This part closes the shaft end of a sealed servo motor and carries the motor on its machine; levels count from the mounting face. The machine needs an 80 mm square face, four 6.5 mm holes on a 90 mm circle at the corners and a 70 h7 spigot 3 mm high, and 12.5 mm behind the face a housing offers a 75 M7 bore and four M4 threads on an 84 mm circle, 31.5° off the flats' middles. Inside go a 35 x 7 mm shaft seal from 2.5 ahead to 4.5 behind, a wave washer from 6 to 8 and a 42 x 12 mm bearing from 8 to 20 behind, which bears 561 N; potted windings begin 16.5 behind from radius 24 to 35 and 18.3 behind further out, torque is 8.37 N m, the case runs at 100 °C in washing jets, and 50,000 are needed yearly.

One piece must line up spigot, seal, bearing and housing, so I die-cast it in A380 and turn those seats from both sides. At 50,000 a year the die also pays for the pockets and cored holes.

The bearing's hub is 47 mm across at its end and reaches 20 mm back, clearing the windings round it by 0.5 mm there and, because of its draft, by only 0.35 mm where they begin. A web 4 mm thick joins it to the rim, between a dish in front and a pocket behind. Eight ribs of 3 mm stiffen it and stop 13.5 mm back, clear of the windings. A 1.5 mm lip parts seal and washer.

The rear register is 5 mm long, with a groove 1.17 mm deep for an O-ring of 1.5 mm cord. The M4 heads sit in notches 5.5 mm deep, so they end 1.5 mm below the mounting face and the machine gets a flat seat.

The model, in FreeCAD:

```python
"""Front shield."""

import math
import FreeCAD as App
import Part
from FreeCAD import Vector

FRAME = 80
FLUTE_WALL = 25.5  # from the axis to each wall of a corner flute
FLUTE_FLOOR_D = 79
FLUTE_R = 4
EDGE_R = 1.2
FRONT_L = 12.5
SCREW_CIRCLE = 84
BODY_SCREW_ANGLE = 31.5
COVER_SCREW_ANGLE = -BODY_SCREW_ANGLE
M4_CLEAR = 4.5
DRAFT, CORE_DRAFT = 1, 2.5
STOCK = 0.5  # on machined faces of the castings
LEAD_IN = 0.5
FLANGE_T, FLANGE_R = 8, 5
MOUNT_CIRCLE, MOUNT_HOLE = 90, 6.5
SPIGOT_D, SPIGOT_H = 70, 3
NOTCH_W, NOTCH_DEPTH = 10.5, 5.5  # for the heads of the front screws
BORE = 75
REGISTER_PLAY = 0.03
REGISTER_L, REGISTER_ID = 5, 69.4
GROOVE_W, GROOVE_DEPTH, GROOVE_AT = 2, 1.17, 1.5
FRONT_BEARING = (20, 42, 12, 27)  # 6004
SEAL_OD, SEAL_W, SEAL_Z = 35, 7, 2.5
WAVE_H = 2
WAVE_Z = -6
FRONT_BEARING_Z = WAVE_Z - WAVE_H - FRONT_BEARING[2]
FRONT_LIP_D, FRONT_HUB_D = 29, 47
DISH_ID, DISH_OD, DISH_Z, WEB_Z = 43, 63, -1.5, -5.5  # the front shield's web lies between the dish and the inner pocket
RIB_T, ROOT_R, FRONT_RIBS, FRONT_RIB_Z = 3, 0.5, 8, -14
RING_RELIEF = (1, 1.5)  # chamfer inside the rear register, which clears the potting
LOBE_CORE_D = 4.6  # cores out the corners that have no screw

AXIS = Vector(0, 0, 1)


def polar(r, angle):
    return r * math.cos(math.radians(angle)), r * math.sin(math.radians(angle))


def lean(depth, angle):
    return depth * math.tan(math.radians(angle))


def revolved(points):
    """A half section of (radius, z) points, revolved about z."""
    corners = [Vector(r, 0, z) for r, z in points]
    return Part.Face(Part.makePolygon(corners + corners[:1])).revolve(Vector(), AXIS, 360)


def outline(z, arcs, corners=()):
    """A closed wire through arcs of (x, y, radius, start, end) and then sharp corners, with lines between them."""
    runs = []
    for x, y, r, start, end in arcs:
        runs.append([Vector(x, y, z) + Vector(*polar(r, a), 0) for a in (start, (start + end) / 2, end)])
    runs += [[Vector(x, y, z)] for x, y in corners]
    edges = []
    for i, run in enumerate(runs):
        last = runs[i - 1][-1]
        if last.distanceToPoint(run[0]) > 1e-6:
            edges.append(Part.LineSegment(last, run[0]).toShape())
        if len(run) == 3:
            edges.append(Part.Arc(*run).toShape())
    return Part.Wire(edges)


def square(z, inset=0):
    """The flange's outline: a rounded square."""
    c, r = FRAME / 2 - FLANGE_R, FLANGE_R - inset
    return outline(z, [(c, c, r, 0, 90), (-c, c, r, 90, 180), (-c, -c, r, 180, 270), (c, -c, r, 270, 360)])


def flute(z, inset=0):
    """What a flute takes off a corner of the square, for a mounting screw."""
    edge_x, edge_y, edge_r = FRAME / 2 - EDGE_R, FLUTE_WALL - EDGE_R, EDGE_R - inset
    flute_y = FLUTE_WALL + FLUTE_R
    flute_x = math.sqrt((FLUTE_FLOOR_D / 2 + FLUTE_R) ** 2 - flute_y ** 2)
    a = math.degrees(math.atan2(flute_y, flute_x))
    # the rounded edges run out through the sides at a slight angle
    out = 5
    x, y = polar(edge_r, out)
    dx, dy = polar(1, out - 90)
    x, y = edge_x + x + dx, edge_y + y + dy
    return outline(z, [
        (edge_x, edge_y, edge_r, out, 90),
        (flute_x, flute_y, FLUTE_R + inset, 270, 180 + a),
        (0, 0, FLUTE_FLOOR_D / 2 - inset, a, 90 - a),
        (flute_y, flute_x, FLUTE_R + inset, 270 - a, 180),
        (edge_y, edge_x, edge_r, 0, 90 - out),
    ], [(y, x), (y, FRAME), (FRAME, FRAME), (FRAME, y), (x, y)])


def notch(z, inset=0):
    """A slot from a front screw out through the side."""
    x, y = polar(SCREW_CIRCLE / 2, BODY_SCREW_ANGLE)
    r = NOTCH_W / 2 - inset
    return outline(z, [(x + NOTCH_W, y, r, -90, 90), (x, y, r, 90, 270)])


def rib(z, inset=0):
    """A rib's outline, from the hub to the ring."""
    x1 = (FRONT_HUB_D - RIB_T) / 2 + inset
    x2 = (REGISTER_ID + RIB_T) / 2 - inset
    y = RIB_T / 2 - inset
    return Part.makePolygon([Vector(x1, -y, z), Vector(x2, -y, z), Vector(x2, y, z), Vector(x1, y, z), Vector(x1, -y, z)])


def drafted(profile, z, height, angle):
    """A profile drawn out from level z, with the draft angle."""
    return Part.makeLoft([profile(z), profile(z + height, lean(abs(height), angle))], True, True)


def around(shape, count=4):
    """Copies of the shape, evenly spaced about z."""
    return [shape.rotated(Vector(), AXIS, i * 360 / count) for i in range(count)]


def front_pocket():
    """The ribbed hollow round the front bearing's hub."""
    hub_end, ring_end = FRONT_BEARING_Z, -FRONT_L - REGISTER_L
    hub, ring, slant = FRONT_HUB_D / 2, REGISTER_ID / 2, lean(WEB_Z - hub_end, CORE_DRAFT)
    pocket = revolved([(hub, hub_end), (hub + slant, WEB_Z), (ring - slant, WEB_Z), (ring, ring_end + RING_RELIEF[1]),
                       (ring + RING_RELIEF[0], ring_end), (ring + RING_RELIEF[0], hub_end)])
    ribs = around(drafted(rib, WEB_Z + STOCK, FRONT_RIB_Z - WEB_Z, CORE_DRAFT), FRONT_RIBS)
    pocket = pocket.cut(ribs).Solids[0]
    return pocket.makeFillet(ROOT_R, [e for e in pocket.Edges if e.BoundBox.ZMin > ring_end + ROOT_R])


# flange and fluted body
shield = drafted(square, -FLANGE_T, FLANGE_T, DRAFT).fuse(drafted(square, -FLANGE_T, FLANGE_T - FRONT_L, DRAFT))
corner = drafted(flute, -FLANGE_T, FLANGE_T - FRONT_L - STOCK, DRAFT).Solids[0]
corner = corner.makeFillet(ROOT_R, [e for e in corner.Edges
                                    if e.BoundBox.ZMin > -FLANGE_T - 0.01 and max(e.BoundBox.XMax, e.BoundBox.YMax) < FRAME / 2 + 1])
shield = shield.cut(around(corner))

# spigot, register with its O-ring groove, and hub
spigot, r, face = SPIGOT_D / 2, (BORE - REGISTER_PLAY) / 2, -FRONT_L
hub = FRONT_HUB_D / 2 + RIB_T  # the pocket trims it to the hub
shield = shield.fuse(revolved([
    (0, SPIGOT_H), (spigot - LEAD_IN, SPIGOT_H), (spigot, SPIGOT_H - LEAD_IN), (spigot, WEB_Z), (r, WEB_Z),
    (r, face - GROOVE_AT), (r - GROOVE_DEPTH, face - GROOVE_AT),
    (r - GROOVE_DEPTH, face - GROOVE_AT - GROOVE_W), (r, face - GROOVE_AT - GROOVE_W),
    (r, face - REGISTER_L + LEAD_IN), (r - LEAD_IN, face - REGISTER_L),
    (hub, face - REGISTER_L), (hub, FRONT_BEARING_Z), (0, FRONT_BEARING_Z)]))
shield = shield.cut(front_pocket())

# dish in the spigot
top = SPIGOT_H + STOCK
dish = revolved([(DISH_ID / 2, top), (DISH_ID / 2 + 1, DISH_Z), (DISH_OD / 2 - 1, DISH_Z), (DISH_OD / 2, top)])
dish = dish.makeFillet(1.5, [e for e in dish.Edges if e.BoundBox.ZMax < DISH_Z + 0.01])
shield = shield.cut(dish)

# seats of seal and bearing
seal, seat, lip = SEAL_OD / 2, FRONT_BEARING[1] / 2, FRONT_LIP_D / 2
shield = shield.cut(revolved([
    (0, SPIGOT_H), (seal + LEAD_IN, SPIGOT_H), (seal, SPIGOT_H - 2 * LEAD_IN), (seal, SEAL_Z - SEAL_W),
    (lip, SEAL_Z - SEAL_W), (lip, WAVE_Z), (seat, WAVE_Z),
    (seat, FRONT_BEARING_Z + LEAD_IN), (seat + LEAD_IN, FRONT_BEARING_Z), (0, FRONT_BEARING_Z)]))

# notches, screw holes and cored corners
shield = shield.cut(around(drafted(notch, STOCK, -NOTCH_DEPTH - STOCK, CORE_DRAFT)))
mount_hole = Part.makeCylinder(MOUNT_HOLE / 2, FLANGE_T, Vector(*polar(MOUNT_CIRCLE / 2, 45), -FLANGE_T))
shield = shield.cut(around(mount_hole))
screw_hole = Part.makeCylinder(M4_CLEAR / 2, FRONT_L, Vector(*polar(SCREW_CIRCLE / 2, BODY_SCREW_ANGLE), -FRONT_L))
shield = shield.cut(around(screw_hole))
core_l = FRONT_L - SPIGOT_H
lobe_core = Part.makeCone(LOBE_CORE_D / 2, LOBE_CORE_D / 2 - lean(core_l, CORE_DRAFT), core_l,
                          Vector(*polar(SCREW_CIRCLE / 2, COVER_SCREW_ANGLE), -FRONT_L - STOCK))
shield = shield.cut(around(lobe_core))

result = shield
Part.show(result)
```
